Three moving pieces in a toy's gear case, a wheel and two gears, each turn on a pin that stands still between two ABS walls. One design serves all three places.

- Seats: blind holes 1.475 mm across in both walls, floors 15.5 mm apart. The pin is pushed into one wall first, and the other wall is pressed over all the pins together.
- Running bores: 1.58 mm, in acetal, at up to 745 rpm.
- Worst load: a landing puts 86 N on the wheel, spread over the 8.4 mm between its seats.
- Lightly greased. Dust and damp can reach the wheel's pin.
- 900,000 a year.

The pin has to be tight in 1.475 mm and free in 1.58 mm. At 1.5 mm it has 0.025 mm of interference in the walls and 0.08 mm of play in the gears. Its length of 15.5 mm lets it sit on both floors, which sets the distance between the walls.

In the landing the pin bends with 86 × 8.4/8 = 90 N mm, or 270 MPa. Annealed 304 would yield at that, but cold-drawn wire doesn't, and it resists damp without plating.

A pin cut from wire wastes almost nothing, and a header points both ends. The 0.2 mm chamfers help it into the holes, above all when the second wall has to find three pins at once. The surface stays smooth from end to end, because a knurl for the seats would wear the gear that is pushed over it.

The part in OpenSCAD (millimetres):

```openscad
// Shaft. It stands still, pressed to the floors of its seats in both walls.

$fn = 96;

SHAFT_D = 1.5;
SHAFT_L = 15.5;
SHAFT_CHAMFER = 0.2;

// (r, z) from one end of the axis round to the other.
function shaft_profile(collar = []) =
    let (r = SHAFT_D / 2, c = SHAFT_CHAMFER)
    concat(
        [[0, 0], [r - c, 0], [r, c]],
        collar,
        [[r, SHAFT_L - c], [r - c, SHAFT_L], [0, SHAFT_L]]
    );

profile = shaft_profile();

module pin() {
    rotate_extrude()
        polygon(profile);
}

pin();
```
